- Backbone of a sack gripper. Datum: tool axis; x along the rails; sizes in mm.
- Hangs from a 200 square foot with M12 threads at (±80, ±70).
- Below: two 700 long rails at y = ±185, M5 every 60 from x = −330 to 330; M8 rubber stops, 35 across, at (±369.5, ±185) and (±65.5, 155).
- Below, at y = −51: pulley blocks with M8 threads at x = 316 and 356, and at −304 and −264. The second must shift 5 each way.
- Above: motor foot, M8 at (178.6, −62) and (290.6, −62), whose belt passes down at (284, −122); valves at (−190, −122) and (−190, 45), with tubes down at x = −272; junction box at (−85, −152); hose mast, M6 at (326, 12) and (354, 12).
- Belt clamp screws at (±124, −92) are reached from above.
- Swing moment 1.9 kN m. Mass counts. 400 a year.

Almost everything mounts on one of two parallel faces, so a flat plate does the job without a welded frame that would need milling. I take 6061 aluminium, 780 × 460 × 15 mm. The length just covers the outer stops, and 15 mm gives the rails' M5 screws over two diameters of thread.

The laser cuts the outline and all windows in one pass: for the motor belt, the tubes, the cables and the key to the belt clamps. Further windows only save weight. Together the openings bring the plate from 14.5 to about 12 kg. Slots of 19 by 10.6 mm over the second pulley block let it slide to tension the belt. Screw holes and threads are made afterwards in a jig, where position matters more than a laser edge allows.

CAD program (build123d, mm):

```python
"""Top plate."""

import math
from collections import namedtuple
from build123d import *

Hub = namedtuple("Hub", "x y r")


def polar(r, angle):
    return r * math.cos(math.radians(angle)), r * math.sin(math.radians(angle))


PLUG_D = 14  # M14 x 1.5, not used in this plate
LATCH_THREAD = 22  # M22 x 1.5, not used in this plate
PITCH = {3: 0.5, 4: 0.7, 5: 0.8, 6: 1, 8: 1.25, 10: 1.5, 12: 1.75, PLUG_D: 1.5, 16: 2, 20: 2.5, LATCH_THREAD: 1.5, 24: 3}
CLEAR = {3: 3.4, 4: 4.5, 5: 5.5, 6: 6.6, 8: 9, 10: 11, 12: 13.5, 16: 17.5, 20: 22, 24: 25}
SPACER_SCREWS = (160, 140)
PLATE_X = 780
PLATE_Y = 460
PLATE_T = 15
RAIL_Y = 185
RAIL_PITCH = 60
FORK_X = 250
WIDTH_RANGE = (-35, 55)
SADDLE_X = (-132, 47)
CARRIAGE_TOP = -338
BELT_PITCH = 8
BELT_OUT = 1.5
PULLEY_TEETH = 30
PULLEY_PD = PULLEY_TEETH * BELT_PITCH / math.pi
CLAMP_X = -126
LOW_RUN = 12
DRIVE_X, IDLER_X, PULLEY_Z = 336, -284, CARRIAGE_TOP + LOW_RUN + BELT_OUT + PULLEY_PD / 2
MOTOR_CENTRES, MOTOR_LEAN = 216, 118
WIDTH_MOTOR_AT = (DRIVE_X + polar(MOTOR_CENTRES, MOTOR_LEAN)[0], PULLEY_Z + polar(MOTOR_CENTRES, MOTOR_LEAN)[1])
TAKE_UP_SLOT = (19, 10.6)
MOTOR_BELT_Y = -122
LONG_BELT_Y = -92
BLOCK_Y = (-76, -26)
STAND_T = 15
STAND_FOOT = (140, 30, 30)
STAND_SCREWS = 112
BUFFER_D = 35
VALVES_AT = [(-190, -122), (-190, 45)]
JUNCTION_AT = (-85, -152)
MAST_AT = (376, 12)
FLIP = Rot(180, 0, 0)
CENTRE = [(0, 0)]


def corners_of(dx, dy, x=0, y=0):
    return [(x + i * dx / 2, y + j * dy / 2) for i in (-1, 1) for j in (-1, 1)]


def pair(at, dx):
    return [(at[0] - dx / 2, at[1]), (at[0] + dx / 2, at[1])]


def near(z, x=0, y=0):
    """A face that looks along +z."""
    return Pos(x, y, z)


def far(z, x=0, y=0):
    """A face that looks along -z."""
    return Pos(x, y, z) * FLIP


def arcs_of(outline):
    """Centre, signed radius and the headings in and out, for each corner or hub of an outline."""
    def heading(a, b):
        ra, rb = (p.r if isinstance(p, Hub) else 0 for p in (a, b))
        return math.atan2(b[1] - a[1], b[0] - a[0]) - math.asin((rb - ra) / math.dist(a[:2], b[:2]))

    arcs = []
    for before, here, after in zip(outline[-1:] + outline, outline, outline[1:] + outline[:1]):
        x, y, r = here
        start = heading(before, here)
        turn = (heading(here, after) - start) % math.tau
        if not isinstance(here, Hub):
            turn = (turn + math.pi) % math.tau - math.pi
            r = math.copysign(r, turn)
            x, y = x - r / math.cos(turn / 2) * math.sin(start + turn / 2), y + r / math.cos(turn / 2) * math.cos(start + turn / 2)
        arcs.append((x, y, r, start, start + turn))
    return arcs


def contour(outline, z=0, inset=0):
    arcs = [[Vector(x + (r - inset) * math.sin(t), y - (r - inset) * math.cos(t), z) for t in (a, (a + b) / 2, b)] for x, y, r, a, b in arcs_of(outline)]
    return Wire([edge for arc, after in zip(arcs, arcs[1:] + arcs[:1]) for edge in (Edge.make_three_point_arc(*arc), Edge.make_line(arc[2], after[0]))])


def oblong(w, h, r, x=0, y=0):
    return [(x - w / 2, y - h / 2, r), (x + w / 2, y - h / 2, r), (x + w / 2, y + h / 2, r), (x - w / 2, y + h / 2, r)]


def spun(profile):
    """A body of revolution about z, from (radius, z) points."""
    return Solid.revolve(Face(Wire.make_polygon([(r, 0, z) for r, z in profile])), 360, Axis.Z)


def plate(outline, thickness, holes=(), windows=()):
    """Extrudes a cut plate into the part being built; holes: (diameter, points)."""
    with BuildSketch() as blank:
        add(Face(contour(outline)))
        for window in windows:
            add(Face(contour(window)), mode=Mode.SUBTRACT)
        for d, points in holes:
            with Locations(*points):
                Circle(d / 2, mode=Mode.SUBTRACT)
    extrude(blank.sketch, thickness)


Cut = namedtuple("Cut", "kind face at d depth inner lead", defaults=(0, 0))


def drilled(face, d, depth, at=CENTRE, sink=0):
    return Cut("drill", face, at, d, depth, 0, sink and (sink - d) / 2)


def tapped(face, d, depth, at=CENTRE):
    return Cut("tap", face, at, d, depth, round(d - PITCH[d], 2))


def drill_depth(cut):
    return cut.depth + (3 * PITCH[cut.d] if cut.kind == "tap" else 0)


def cutter(cut):
    """The metal that one feature takes away."""
    r, inner, depth, lead = cut.d / 2 if cut.kind != "plane" else 0, cut.inner / 2, cut.depth, cut.lead
    mouth = [(r, -lead), (r + lead, 0), (r + lead, 1), (0, 1)] if lead else [(r, 3), (0, 3)]
    if cut.kind == "plane":
        return Pos(-cut.d[0] / 2, -cut.d[1] / 2) * Solid.make_box(*cut.d, depth + 1)
    if cut.kind == "face":
        return Solid.make_cylinder(r, depth + 1)
    if cut.kind == "recess":
        return Pos(0, 0, -depth) * Solid.make_cylinder(r, depth)
    if cut.kind == "bore":
        return spun([(0, -depth), (r, -depth), *mouth])
    if cut.kind in ("spigot", "groove"):
        return spun([(inner, -depth), (r, -depth), (r, 0), *([(inner - lead, 0), (inner, -lead)] if lead else [(inner, 0)])])
    core, deep = inner or r, drill_depth(cut)
    point = [(0, -deep - core * math.tan(math.radians(31 if cut.kind == "ream" else 20))), (core, -deep)]
    return spun(point + ([(core, -depth)] if deep > depth else []) + ([(r, -depth)] if inner else []) + mouth)


def spots(cut, lift=0):
    """A place on each of a feature's holes, lift above its face."""
    return [cut.face * Pos(x, y, lift) for x, y in cut.at]


def machine(cuts):
    """Cuts the named features from the part being built."""
    for cut in cuts.values():
        add([place * cutter(cut) for place in spots(cut)], mode=Mode.SUBTRACT, clean=False)


Blank = namedtuple("Blank", "outline thickness holes windows", defaults=((), ()))
SPACER_BORE = 70
FOOT_SCREWS = corners_of(*SPACER_SCREWS)
RAIL_HOLES = [(RAIL_PITCH * (k - 5.5), 0) for k in range(12)]
BLOCK_MID = sum(BLOCK_Y) / 2
BLOCK_SCREWS = 40
STAND_Y = MOTOR_BELT_Y + 30
INNER_BUFFER_X, OUTER_BUFFER_X = (FORK_X + end + x + way * BUFFER_D / 2 for end, x, way in zip(WIDTH_RANGE, SADDLE_X, (-1, 1)))
BUFFERS = [(way * x, side * y) for way in (-1, 1) for side, x, y in ((-1, OUTER_BUFFER_X, RAIL_Y), (1, OUTER_BUFFER_X, RAIL_Y), (1, INNER_BUFFER_X, 155))]
TUBE_WINDOW_X = -272
STAND_FOOT_AT = (WIDTH_MOTOR_AT[0], STAND_Y + STAND_T + STAND_FOOT[1] / 2)
TAKE_UP_SLOTS = [oblong(*TAKE_UP_SLOT, 5, *at) for at in pair((IDLER_X, BLOCK_MID), BLOCK_SCREWS)]
DRIVER_WINDOWS = [oblong(46, 58, 6, way * (FORK_X + CLAMP_X), LONG_BELT_Y) for way in (-1, 1)]  # over the belt clamps' screws
VALVE_SCREWS = [(x + dx, y + dy) for x, y in VALVES_AT for dx, dy in ((-33, -23), (33, 23))]
JUNCTION_SCREWS, MAST_SCREWS = pair(JUNCTION_AT, 80), pair((MAST_AT[0] - 36, MAST_AT[1]), 28)
TOP_PLATE = Blank(oblong(PLATE_X, PLATE_Y, 15), PLATE_T, [(SPACER_BORE, CENTRE)],
                  [oblong(70, 46, 12, TUBE_WINDOW_X, y) for _, y in VALVES_AT] + [oblong(170, 130, 25, 225, 65), oblong(170, 56, 20, -270, 120), oblong(42, 226, 15, -351, -37), oblong(90, 50, 20, -195, -35), oblong(50, 24, 11, *JUNCTION_AT), oblong(124, 28, 8, 284, MOTOR_BELT_Y)]
                  + TAKE_UP_SLOTS + DRIVER_WINDOWS)
TOP_PLATE_CUTS = {
    "spacer screw holes": drilled(far(0), CLEAR[12], PLATE_T + 1, FOOT_SCREWS),
    "rail threads": tapped(far(0), 5, PLATE_T + 2, [(x, y) for x, _ in RAIL_HOLES for y in (-RAIL_Y, RAIL_Y)]),
    "buffer threads": tapped(near(PLATE_T), 8, PLATE_T + 3, BUFFERS),
    "axle block and stand screw holes": drilled(near(PLATE_T), CLEAR[8], PLATE_T + 1, pair((DRIVE_X, BLOCK_MID), BLOCK_SCREWS) + pair(STAND_FOOT_AT, STAND_SCREWS)),
    "valve threads": tapped(near(PLATE_T), 5, PLATE_T + 2, VALVE_SCREWS),
    "junction box screw holes": drilled(far(0), CLEAR[5], PLATE_T + 1, [(x, -y) for x, y in JUNCTION_SCREWS]),
    "mast threads": tapped(near(PLATE_T), 6, PLATE_T + 2, MAST_SCREWS),
}


def heading(place, local=(0, 0, 1)):
    return [round(c, 6) + 0.0 for c in ((place * Pos(*local)).position - place.position).normalized()]


blank = TOP_PLATE
cuts = TOP_PLATE_CUTS

with BuildPart() as piece:
    plate(*blank)
    machine(cuts or {})

result = piece.part
```
